A 300 mm pneumatic tyre slides onto its cast wheel from the outside. This part then holds the outer bead in place, and comes off again when a tyre is changed in the field.

From the wheel's axis and the rim's outer face:
- The rim's face is flat and 216 mm across, with a 1 mm chamfer on its outer edge.
- Six M4 threads, 8.5 mm deep, lie on a 198 mm circle, one at the head of each spoke. Each spoke is solid round its thread, but between the spokes windows reach out to 98 mm radius.
- The bead sits on the 216 mm diameter. The tyre's flank leaves room up to 231 mm.
- At 2.5 bar the bead pushes outward with about 4 kN.
- The part is in full view, and meets stones and wet grit.
- Four per robot, 1,600 a year.

A flat ring is enough, so it is laser-cut from 5 mm 6061-T6 and tumbled. It stays bare, since stones would chip paint.

It is 230 mm across, which puts a 7 mm lip over the bead and stays clear of the tyre's flank. The bore is 211 mm, so the ring rests on the rim's face.

A plain ring wide enough for the threads would cover the windows' edges. Six pointed teeth run inward to 88 mm radius, one over each spoke, and carry the 4.5 mm screw holes. They taper from 24 mm at the bore to 4 mm at the tip and leave the windows open.

The bead loads the lip with 4,000 N / (π × 223 mm) = 5.7 N/mm. Between two screws, 116 mm apart along the band, the 9.5 × 5 mm band bends as a fixed beam with 6.4 N m, about 160 MPa against a yield of 276 MPa. With the tooth's tip as fulcrum, each screw pulls about 1.4 kN.

If the ring's screws are loosened while the tyre is inflated, the last ones take the whole 4 kN, and ring and tyre can fly off at whoever kneels there. So "LET AIR OUT FIRST" is laser-marked after tumbling, in 5 mm letters along the band's outer face, between two teeth. The letters are 0.1 mm deep, since wet grit would soon rub off a mere stain. The ring fits either way round, so it is screwed on with the words outward.

CAD program (CadQuery, mm):

```python
"""Rim ring."""

import cadquery as cq

RIM_LIP_D = 230
SPOKES = 6
RING_T, RING_BORE, RING_PCD, RING_TOOTH_R = 5, 211, 198, 88  # the ring holds the tyre's bead at 2.5 bar
CLEAR = {3: 3.4, 4: 4.5, 5: 5.5, 6: 6.6, 8: 9}

ring = cq.Workplane("XY").circle(RIM_LIP_D / 2).circle(RING_BORE / 2).extrude(RING_T)  # after tumbling, "LET AIR OUT FIRST" is laser-marked along the band's outer face between two teeth, 5 high and 0.1 deep

tooth = (
    cq.Workplane("XY")
    .polyline([(RING_TOOTH_R, -2), (RING_BORE / 2 + 1, -13), (RING_BORE / 2 + 1, 13), (RING_TOOTH_R, 2)])
    .close()
    .extrude(RING_T)
)
for i in range(SPOKES):
    ring = ring.union(tooth.rotate((0, 0, 0), (0, 0, 1), i * 360 / SPOKES))

ring = (
    ring.faces(">Z")
    .workplane(origin=(0, 0, 0))
    .polarArray(RING_PCD / 2, 0, 360, SPOKES)
    .hole(CLEAR[4])
)

result = ring
```
